- Three of these hold the sides and rear of an equipment deck above a robot's floor plate.
- Distance from plate top to deck underside: 81 mm.
- Datum: robot's centre. Each post stands at radius 73, on a 4.5 mm hole in the 10 mm plate and another in the 1.5 mm deck.
- A boss of the outer cover, 10 across and 9 high, stands on the plate at radius 83.5, straight outward of each post.
- The deck with battery and boards weighs about 0.5 kg. With the cover off, a hand may press on it with 200 N.
- The deck must come off for service while the posts stay.
- Yearly need: 120.

This is a spacer with a thread in each end, so it should cost little more than its bar. I saw it from 7 mm hexagon 6061, face it to 81 mm and tap both ends M4. The flats take a spanner when the screws are tightened, and nothing needs milling.

Seven millimetres leaves 1.5 mm of wall outside the thread at the flats. Across the corners the bar measures 8.1 mm, which still clears the cover's boss by 1.4 mm.

Strength hardly matters: 200 N on a single post, over about 30 mm² at the threaded end, is 7 MPa.

The threads are 11.5 mm deep. That takes a 20 mm countersunk screw through the plate, with 10 mm in the post, and a 10 mm screw through the deck. Separate screws at the two ends let the deck come off while the post stays. Both ends are the same, so it cannot be fitted upside down.

CAD program (build123d, mm):

```python
"""Deck post. The origin is the middle of its lower end, on top of the plate, not the robot's centre; z points up."""

from build123d import *

PLATE_Z, PLATE_T = 23, 10
PLATE_TOP = PLATE_Z + PLATE_T
PITCH = {2: 0.4, 2.5: 0.45, 3: 0.5, 4: 0.7, 6: 1}
DECK_Z = 114
POST_AF = 7
POST_THREAD_DEPTH = 11.5
DOWN = (Align.CENTER, Align.CENTER, Align.MAX)


def bore(d, depth):
    """A flat-bottomed hole, down from the present locations."""
    Cylinder(d / 2, depth, align=DOWN, mode=Mode.SUBTRACT)


def tapped(d, depth):
    """A blind thread; its core hole runs three pitches deeper."""
    bore(d, depth)
    bore(d - PITCH[d], depth + 3 * PITCH[d])


length = DECK_Z - PLATE_TOP
with BuildPart() as post:
    with BuildSketch():
        RegularPolygon(POST_AF / 2, 6, major_radius=False)
    extrude(amount=length)
    with Locations(Pos(0, 0, length), Rot(180, 0, 0)):
        tapped(4, POST_THREAD_DEPTH)

result = post.part
```
